This cover closes the idle end of a horizontal linear axis and hides the bearing block there. Heights are from the axis's mounting face, widths from its middle.

- The body that it continues is 130 mm wide up to a height of 45 mm, then 108 mm wide up to 65 mm.
- The block inside stands 12 mm out from the body. It is 124.4 mm wide from 3.3 to 42.2 mm high, then 102.4 mm wide up to 59.6 mm. The edges of its outer face have 0.5 mm chamfers.
- A tongue on the block, 86 mm wide, rises to 65 mm and carries the end of a sealing strip. It must stay uncovered.
- The strip is 101 mm wide, so its edges reach over the cap at 65 mm. A cable tray lies against one side of the body and runs on beside the cap. So the cap may be no higher or wider than the body.
- M4 threads in the block's outer face: 58.5 mm either side at 36 mm high, and 50 mm either side at 9 mm.
- It must not touch the mounting surface, nor add more than 20 mm to the axis.
- It takes knocks, but no working load. 600 a year.

A stepped shell with a floor, needed 600 times a year, suits a small mould, and ABS takes knocks. All walls run along the pull and have 1° of draft.

The outside follows the body's step but starts 0.5 mm above the mounting face, so only the body bears there. Walls are 2.4 mm. They clear the block by at least 0.4 mm at the mouth and, after draft, by about 0.2 mm at the floor.

The room is 12 mm deep, so the floor lands on the block and the screws clamp it without bending it. The floor is 3 mm thick because an M4 countersink takes 2.3 mm. That makes the cap 15 mm long.

A gap in the upper wall lets the tongue through. It is 86.6 mm wide at the floor and opens by 3° a side towards the mouth, so it leaves the mould without a slide.

The part in build123d (millimetres):

```python
"""X end cap.

x (w) runs across from the axis's middle, y (h) is the height above its mounting face, and z runs outward along the axis from the cap's mouth.
In the axis's own data, u runs the same way, but from the motor end of the body, or for the carriage's parts from the carriage's middle.
"""

import math
from dataclasses import dataclass
from functools import cache
from typing import NamedTuple
from build123d import *

U = Vector(0, 0, 1)
SIDES = (-1, 1)
DEPTH = 65                      # mounting face to the lips that the strip lies on
MOUNT_PITCH = 116
RELIEF = 0.5                    # the end pieces stand back from the mounting face, so that only the base bears
OVERTRAVEL = 6                  # from the end of the stroke to the buffer
DOWEL_SLOT = 0.6                # the second hole for a pair of dowels is so much longer than wide
LOCKNUT_AT = 56
LOCKNUT_L = 16
SPACER_L = 6
BEARING_W = 8
RETAINER_NOSE = 2.5
RETAINER_GAP = 0.4              # under its flange, so that its nose bears on the outer rings
BUFFER_L = 18
BUFFER_SEAT = 4
NUT_FLANGE_T = 10
BEARINGS_AT = LOCKNUT_AT + LOCKNUT_L + SPACER_L
RETAINER_AT = BEARINGS_AT + 2 * BEARING_W
PAD_PLAY = 0.3
INSIDE_R = 0.6                  # inside the mouldings
CLAMP_W = 9
END_CAP_L, END_CAP_FLOOR, END_CAP_DRAFT = 15, 3, 1
IDLE_T = END_CAP_L - END_CAP_FLOOR
NIPPLE_U = 13
NUT_PORT = 10                   # the nut's oil hole, from the end of its body
SENSOR_FIRST = 16
SENSOR_STEP = 28.5
TRIP = 2                        # a limit switch trips so far beyond the stroke


class Guide(NamedTuple):
    """A profile rail and its block, to catalogue sizes."""
    rail_w: float
    rail_h: float
    pitch: float
    screw: int
    sink: float
    block_w: float
    block_l: float
    height: float
    gap: float
    holes: float
    thread: float
    port: float                 # for grease, on top of one end cap, from the block's middle


@dataclass(frozen=True)
class Module:
    name: str
    length: float               # of the base
    width: float
    upper: float                # width above the shoulders
    shoulder: float
    mount_w: float              # the line of the mounting holes in each shoulder
    hole_w: float               # and of the holes in its ends
    first_hole: float
    strip: float
    clamp_w: float              # the screws of the strip clamps
    stroke: float
    home: float                 # middle of the carriage at the motor end of its stroke
    pose: float
    block_t: float
    block_top: float
    housing: tuple              # width, top, length
    brake: bool
    pads: tuple                 # w of their holes, pitch, length, inner and outer w
    cap: tuple                  # half length, its flat part, half width and height at the ends
    cap_screws: tuple           # of the end cap
    flag: tuple                 # u of the ends of its blade
    sensor_h: float             # the face that the switches stand on
    # all that follows lies inside, but for the clips and the plug
    lead: float
    nut_l: float
    guide: Guide
    rail_w: float
    rail_seat: float
    rail_span: tuple
    cavity: tuple               # half widths below, above and between the lips; h of the knee
    magnet_w: float
    end_wall: float             # of the end cap
    saddle: tuple               # toward the motor, toward the idle end, half width, underside
    block_pitch: float
    table_screws: tuple         # w and u of each pair
    table_dowels: tuple
    guide_feed: tuple           # w and u of the grease's way from its inlet to the groove across the saddle
    nut_feed: tuple             # and from the other inlet to the middle line
    rollers: tuple              # u of the lifting and of the pressing roller, outer w of the horns
    housing_screws: tuple
    clips: tuple
    plug_u: float               # where the leads of the switches enter their plug

    @property
    def flange(self):
        """u of the motor's flange face."""
        return -self.block_t - self.housing[2]

    @property
    def boss_l(self):
        return self.flange + RETAINER_AT + RETAINER_NOSE - RETAINER_GAP

    @property
    def idle_boss_l(self):
        """It brings the idle-end buffer to where the nut's flange meets it."""
        return self.length - BUFFER_L + BUFFER_SEAT - (self.home + self.stroke + OVERTRAVEL + self.saddle[1] + NUT_FLANGE_T)

    @property
    def saddle_seat(self):
        return self.rail_seat + self.guide.height

    @property
    def blocks(self):
        middle = (self.saddle[1] - self.saddle[0]) / 2
        return [(s * self.rail_w, middle + k * self.block_pitch / 2) for s in SIDES for k in SIDES]

    @property
    def ports(self):
        """The blocks' grease ports face each other."""
        return [(w, u - math.copysign(self.guide.port, u)) for w, u in self.blocks]

    @property
    def nut_port(self):
        return self.saddle[1] + NUT_FLANGE_T - self.nut_l + NUT_PORT

    @property
    def mounts(self):
        return list(range(self.first_hole, self.length, MOUNT_PITCH))

    @property
    def clamps(self):
        """u of the two strip clamps: on the bearing block's boss where the block stands proud, else on its plate."""
        return (CLAMP_W / 2 + 0.5 if self.block_top > DEPTH else CLAMP_W / 2 + 0.5 - self.block_t, self.length + IDLE_T / 2)

    @property
    def sensor_rails(self):
        return (self.home - TRIP + self.flag[0] - SENSOR_FIRST, self.home + self.stroke + TRIP + self.flag[1] - SENSOR_FIRST)

    @property
    def sensors(self):
        """u of the motor-end limit, the home switch and the idle-end limit."""
        near, far = (u + SENSOR_FIRST for u in self.sensor_rails)
        return (near, near + SENSOR_STEP, far)


X = Module("X", length=795, width=130, upper=108, shoulder=45, mount_w=59, hole_w=58.5, first_hole=58, strip=101, clamp_w=36,
           stroke=500, home=134, pose=134, block_t=12, block_top=DEPTH, housing=(70, 74, 45), brake=False,
           pads=(60, 67, 22, 52, 68), cap=(129, 81, 61, 76), cap_screws=((58.5, 36), (50, 9)), flag=(-41, 41), sensor_h=31,
           lead=20, nut_l=57, guide=Guide(15, 12.5, 60, 4, 5.3, 34, 57, 24, 4.5, 26, 6, 24), rail_w=35, rail_seat=8,
           rail_span=(25, 785), cavity=(53, 49, 44, 41), magnet_w=47.5, end_wall=2.4, saddle=(67, 100, 40, 21), block_pitch=100,
           table_screws=((33, -58), (26, 0), (33, 58)), table_dowels=((-28, -29), (28, 29)),
           guide_feed=((-29.5, -NIPPLE_U), (0, -NIPPLE_U), (0, 6.5)), nut_feed=((-29.5, NIPPLE_U), (0, 42.5)),
           rollers=(74, 120, 57), housing_screws=((28.5, 20), (28.5, 57)), clips=(232, 420, 608), plug_u=35)
CLEARANCE = {3: 3.4, 4: 4.5, 5: 5.5, 6: 6.6, 8: 9}
CONE = {3: 6.8, 4: 9.1}         # countersinks for ISO 10642
POINT = 118


class Bore(NamedTuple):
    """One drilled hole, with what is done to it afterwards."""
    at: Vector
    along: Vector
    drill: float
    depth: float                # at full diameter
    through: bool = False
    tap: int = 0
    ream: float = 0
    finished: float = 0         # depth of the thread, or of the reamed part
    sink: float = 0
    sink_depth: float = 0
    cone: float = 0
    slot: Vector = None         # it is milled to a short slot that way, in place of reaming


def countersunk(points, along, size, depth):
    return [Bore(Vector(p), along, CLEARANCE[size], depth, True, cone=CONE[size]) for p in points]


def turned(profile):
    """The solid that a profile of (radius, z) makes about Z."""
    with BuildPart() as body:
        with BuildSketch(Plane.XZ):
            with BuildLine():
                Polyline(*profile, close=True)
            make_face()
        revolve(axis=Axis.Z)
    return body.part


@cache
def hole_shape(drill, depth, through, tap, ream, finished, sink, sink_depth, cone):
    r, wide = drill / 2, (tap or ream or drill) / 2
    if sink:
        wall = [(sink / 2, 0), (sink / 2, sink_depth), (wide, sink_depth)]
    elif cone:
        wall = [(cone / 2, 0), (wide, cone / 2 - wide)]
    else:
        wall = [(wide + 0.3, 0), (wide, 0.3)] if ream else [(wide, 0)]
    wall += [(wide, finished), (r, finished), (r, depth)] if 0 < finished < depth else [(wide, depth)]
    return turned([(0, 0), *wall, (0, depth if through else depth + r / math.tan(math.radians(POINT / 2)))])


def hole_room(b):
    if b.slot is None:
        return Plane(b.at, z_dir=b.along).location * hole_shape(*b[2:-1])
    with BuildPart() as room:
        with BuildSketch():
            SlotCenterToCenter(DOWEL_SLOT, b.ream)
        extrude(amount=b.finished)
        add(hole_shape(*b._replace(ream=0, finished=0, cone=b.ream + 0.6)[2:-1]))
    return Plane(b.at, x_dir=b.slot, z_dir=b.along).location * room.part


def holes(*groups):
    """Cuts lists of Bore into the part that is being built."""
    add([hole_room(b) for group in groups for b in group], mode=Mode.SUBTRACT)


def outline(corners):
    """A face from its corners, (x, y) or (x, y, radius)."""
    with BuildSketch() as sketch:
        with BuildLine():
            Polyline(*[c[:2] for c in corners], close=True)
        make_face()
        for c in corners:
            if len(c) > 2:
                fillet(sketch.vertices().sort_by_distance((*c[:2], 0))[0], c[2])
    return sketch.sketch


def prism(corners, plane, amount, mode=Mode.ADD, taper=0):
    """Extrudes an outline from a plane, in the part that is being built."""
    extrude(plane * outline(corners), amount, dir=plane.z_dir, taper=taper, mode=mode)


def mirrored(half, other=None):
    return [*half, *[(-c[0], *c[1:]) for c in reversed(other or half)]]


def across(u):
    """The plane of sections, (w, h)."""
    return Plane.XY.offset(u)


def plan(h):
    """The plane of plan views, (u, w)."""
    return Plane.ZX.offset(h)


def rim(part, axis, at):
    """The outer edges of the flat faces at that place."""
    return [e for f in part.faces().filter_by(axis).filter_by_position(axis, at - 0.01, at + 0.01) for e in f.outer_wire().edges()]


def end_outline(m, inset=0, top=DEPTH, inside=1.0):
    """Half of the stepped outline that the end pieces share with the base."""
    side, upper, round_ = m.width / 2 - inset, m.upper / 2 - inset, max(3 - inset, 1.5)
    return [(side, RELIEF + inset, round_), (side, m.shoulder - inset, round_), (upper, m.shoulder - inset, inside + inset), (upper, top - inset, round_)]


def tongue_w(m):
    """Half width of the idle block's tongue, which carries the strip's end."""
    return m.clamp_w + 7


def end_cap_holes(m):
    return countersunk([(s * w, h, END_CAP_L) for w, h in m.cap_screws for s in SIDES], -U, 4, END_CAP_FLOOR)


def end_cap_body(m):
    with BuildPart() as part:
        prism(mirrored(end_outline(m)), across(0), END_CAP_L, taper=END_CAP_DRAFT)
        chamfer(rim(part, Axis.Z, END_CAP_L), 0.6)
    return part.part


def end_cap_room(m):
    with BuildPart() as part:
        prism(mirrored(end_outline(m, m.end_wall)), across(0), IDLE_T, taper=END_CAP_DRAFT)
        fillet(rim(part, Axis.Z, IDLE_T), INSIDE_R)
    return part.part


m = X

half, lean = tongue_w(m) + PAD_PLAY, IDLE_T * math.tan(math.radians(3))
with BuildPart() as part:
    add(end_cap_body(m))
    add(end_cap_room(m), mode=Mode.SUBTRACT)
    prism([(0, -half - lean), (IDLE_T, -half), (IDLE_T, half), (0, half + lean)], plan(DEPTH - 2 * m.end_wall), 3 * m.end_wall, Mode.SUBTRACT)
    holes(end_cap_holes(m))

result = part.part
```
